- Carries an air tube that blows labels onto the pad of a label applicator.
- Datum: the centre line of a 6 mm thick upright plate's front edge, at the plate's lower end. Sizes run right, up and forward.
- The plate's edge has M3 threads, 9 mm deep, on the centre line at 24 and 42 mm up. Its recess for this part is 59.5 mm high.
- The tube is 8 mm in diameter and points straight forward; its axis is 19 mm right and 47 mm up. It must be turned to aim its jets, then held.
- A sheet housing begins 3 mm left of the centre line and stands 5 mm forward of the plate's edge.
- A base plate on the housing's front begins 7 mm left of the centre line and stands 11 mm forward of the edge.
- The printer's side is 15 mm right of the centre line and ends above the tube. The upright plate swings away from it on hinges, with all that it carries.
- A swinging pad passes 20 mm forward of the edge.
- Load: an accidental knock of 10 N, 61 mm forward of the edge.
- 200 a year.

The tube stands 19 mm to the side of its only fixing, so the part is a flat arm, milled from 6061-T6 plate and anodised.

It is 8 mm thick. That holds the tube over one diameter, lets M3 x 16 screws reach 8 mm into the plate, and stays 12 mm clear of the pad. Two 3.4 mm holes, 18 mm apart, keep the arm from turning.

The tube's hole is 8.1 mm with a small lead-in. An M3 thread runs down into it from the top edge, so a set screw holds the tube at any angle and can be reached from above once the plate is swung away from the printer.

The arm is 38 mm wide and 55.5 mm high, within the recess. On the left it is cut back 5.2 mm deep, so a 2.8 mm lip passes in front of the housing with 0.2 mm to spare. The upper right corner is cut off by 9 mm and still leaves 4.8 mm to the tube's hole.

The model, in FreeCAD:

```python
"""Blow tube bracket.

x runs right, y up and z forward. The origin is 6 mm left of the brief's datum.
BOX_RIGHT, BLOW_AT, BRACKET_LEFT, BRACKET_RIGHT and BRACKET_SCREWS count x from 64 mm left of that datum.
MOUNT_FRONT and BRACKET_BACK count rearward from the housing's front.
"""

import FreeCAD as App
import Part
from FreeCAD import Vector

PY = Vector(0, 1, 0)
PZ = Vector(0, 0, 1)
CLEAR = {2: 2.4, 3: 3.4, 4: 4.5, 5: 5.5}
LEAD_IN = 0.4
SEAM = 0.2
BOX_RIGHT = 61
MOUNT_T = 6
MOUNT_FRONT = -3
BLOW_AT = (83, 47)
BLOW_D = 8
BRACKET_LEFT, BRACKET_RIGHT, BRACKET_H, BRACKET_T, BRACKET_CUT = 58, 96, 55.5, 8, 9
BRACKET_SCREWS = [(BOX_RIGHT + MOUNT_T / 2, z) for z in (24, 42)]


def block(x0, x1, y0, y1, z0, z1):
    """Feature: a box between its faces."""
    return Part.makeBox(x1 - x0, y1 - y0, z1 - z0, Vector(x0, y0, z0))


def holes(shape, places, d, depth, way=PZ, sink=None):
    """Feature: holes that go down from each place, with a countersink's diameter."""
    for place in places:
        shape = shape.cut(Part.makeCylinder(d / 2, depth, place, -way))
        if sink:
            shape = shape.cut(Part.makeCone(sink / 2, d / 2, (sink - d) / 2, place, -way))
    return shape


def shifted(points, by):
    return [(x + by[0], y + by[1]) for x, y in points]


def on(points, z):
    """Places on a face at height z."""
    return [Vector(x, y, z) for x, y in points]


BRACKET_BACK = MOUNT_FRONT + BRACKET_T

w = BRACKET_RIGHT - BRACKET_LEFT
outline = Part.makePolygon([
    Vector(0, 0, 0),
    Vector(w, 0, 0),
    Vector(w, BRACKET_H - BRACKET_CUT, 0),
    Vector(w - BRACKET_CUT, BRACKET_H, 0),
    Vector(0, BRACKET_H, 0),
    Vector(0, 0, 0),
])
bracket = Part.Face(outline).extrude(Vector(0, 0, BRACKET_T))
bracket = bracket.cut(block(0, BOX_RIGHT + SEAM - BRACKET_LEFT, 0, BRACKET_H, 0, BRACKET_BACK + SEAM))  # laps the housing's corner
bracket = holes(bracket, on(shifted([BLOW_AT], (-BRACKET_LEFT, 0)), BRACKET_T), BLOW_D + 0.1, BRACKET_T, sink=BLOW_D + 0.1 + 2 * LEAD_IN)
bracket = holes(bracket, on(shifted(BRACKET_SCREWS, (-BRACKET_LEFT, 0)), BRACKET_T), CLEAR[3], BRACKET_T)
bracket = holes(bracket, [Vector(BLOW_AT[0] - BRACKET_LEFT, BRACKET_H, BRACKET_T / 2)], 3, BRACKET_H - BLOW_AT[1], way=PY)

result = bracket.removeSplitter()
Part.show(result)
```
